Fitting for the top of a fuse tube that line crews swing open and shut with an insulated stick.

Datum: the centre of the tube's top end; z runs up, x toward the insulator.
- The tube is 27 mm outside, with a 17.5 mm bore that must continue upward for the fuse link.
- The link's 25.4 mm button rests at z = 19. A cap with an M27 × 1 internal thread clamps it there; the cap's mouth is at z = 8.
- The stick's prong is 20 mm across. It pulls forward with 120 N and pushes back with 250 N.
- When the fuse is shut, a fixed steel face stands at x = 22.35, z = -4. This fitting must meet it before the cap is driven too far.
- Guide rods pass either side, 34.8 mm apart.
- It is used outdoors, and 40,000 are made a year.

The stick needs a ring, the tube a socket, the cap a thread and the fixed face a stop. Investment casting in brass makes them one piece, and only the bores, neck and pin holes are machined.

The socket is 32 mm outside, so it passes the guide rods with 1.4 mm a side. It holds 27.5 mm of tube in a 27.1 mm bore, with adhesive and two 3 mm cross pins. Above the tube the bore narrows to 17.5 mm. The neck is threaded M27 × 1, with a relief at its root, and its flat top seats the button.

The pull ring stands out in front. Its 31 mm opening lets a 20 mm prong find it from the ground, and its rounded edges let the prong slide. A 3 mm web joins it to the socket, stiffened by a 6 mm wide rib along its upper edge. At the back, an 8 × 6 mm stop reaches x = 21.5, 0.85 mm short of the steel face.

The model, in FreeCAD:

```python
"""Upper ferrule. A socket with the pull ring on a ribbed web, a stop behind, and a threaded neck that seats the link's button.

The origin is the centre of the tube's bottom end, 305 mm below the brief's datum.
"""

import FreeCAD as App
import Part
from FreeCAD import Vector

TUBE_D, TUBE_L, FERRULE_D = 27, 305, 32
LINER_BORE = 17.5
GLUE_GAP = 0.1
SOCKET_BORE, SOCKET_LEAD = TUBE_D + GLUE_GAP, 0.5
UPPER_FERRULE_Z = 277.5
FERRULE_L = 34
CROSS_PIN_D, CROSS_PIN_L, CROSS_BOSS_D = 3, 24, 8
UPPER_PINS = [(-TUBE_D / 2, 290), (TUBE_D / 2, 290)]
BUTT_X, BUTT_Z, BUTT_SIZE = 21.5, 301, (8, 6)  # meets the fixed steel face before the cap is driven too far
RING_AT, RING_D, RING_BORE, RING_W = (-49, 279), 40, 31, 7
NECK_D = 27
NECK_ROOT_D = 25.4
NECK_TOP = 324
RELIEF_W = 2


def rod(place, diameter, length):
    """A cylinder along y, centred on the xz plane."""
    return Part.makeCylinder(diameter / 2, length, Vector(place[0], -length / 2, place[1]), Vector(0, 1, 0))


def plate(wire, width):
    """A wire in the xz plane, filled and thickened evenly to both sides."""
    return Part.Face(wire).translated(Vector(0, -width / 2, 0)).extrude(Vector(0, width, 0))


def across(places, diameter):
    """Cylinders along y, as long as a cross pin."""
    return [rod(place, diameter, CROSS_PIN_L) for place in places]


machined = True

x, z = RING_AT
top = UPPER_FERRULE_Z + FERRULE_L
rib = [Vector(x + 14, 0, z + 11), Vector(-13, 0, top - 3)]

ring = rod(RING_AT, RING_D, RING_W).cut(rod(RING_AT, RING_BORE, RING_W))
ring = ring.makeFillet(1.8, [e for e in ring.Edges if isinstance(e.Curve, Part.Circle)])

corners = [Vector(x + 14, 0, UPPER_FERRULE_Z + 1), Vector(-13, 0, UPPER_FERRULE_Z + 1), rib[1], rib[0]]
web = plate(Part.makePolygon(corners + corners[:1]), 3)
web = web.cut(rod(RING_AT, (RING_D + RING_BORE) / 2, RING_W))

a, b = rib
along = (b - a).normalize() * 1.5
side = Vector(-along.z, 0, along.x)
slot = Part.Wire([
    Part.LineSegment(a + side, b + side).toShape(),
    Part.Arc(b + side, b + along, b - side).toShape(),
    Part.LineSegment(b - side, a - side).toShape(),
    Part.Arc(a - side, a - along, a + side).toShape(),
])
flange = plate(slot, RING_W - 1)

body = Part.makeCylinder(FERRULE_D / 2, FERRULE_L, Vector(0, 0, UPPER_FERRULE_Z))
body = body.makeFillet(2, [e for e in body.Edges if e.CenterOfMass.z > top - 0.01])

width, height = BUTT_SIZE
butt = Part.makeBox(BUTT_X, width, height, Vector(0, -width / 2, BUTT_Z - height / 2))
butt = butt.makeFillet(1.5, [e for e in butt.Edges if e.BoundBox.XLength > BUTT_X - 0.01])

ferrule = body.multiFuse([ring, web, flange, butt] + across(UPPER_PINS, CROSS_BOSS_D)).removeSplitter()

if machined:
    root = Part.makeCylinder(NECK_ROOT_D / 2, RELIEF_W, Vector(0, 0, top))
    neck = Part.makeCylinder(NECK_D / 2, NECK_TOP - top - RELIEF_W, Vector(0, 0, top + RELIEF_W))
    neck = neck.makeChamfer(1, [e for e in neck.Edges if e.CenterOfMass.z > NECK_TOP - 0.01])
    ferrule = ferrule.multiFuse([root, neck]).removeSplitter()

    mouth = Vector(0, 0, UPPER_FERRULE_Z)
    socket = Part.makeCylinder(SOCKET_BORE / 2, TUBE_L - UPPER_FERRULE_Z, mouth)
    lead = Part.makeCone(SOCKET_BORE / 2 + SOCKET_LEAD, SOCKET_BORE / 2, SOCKET_LEAD, mouth)
    liner = Part.makeCylinder(LINER_BORE / 2, NECK_TOP - UPPER_FERRULE_Z + 1, mouth)
    for tool in [socket, lead, liner] + across(UPPER_PINS, CROSS_PIN_D):
        ferrule = ferrule.cut(tool)

result = ferrule.removeSplitter()
Part.show(result)
```
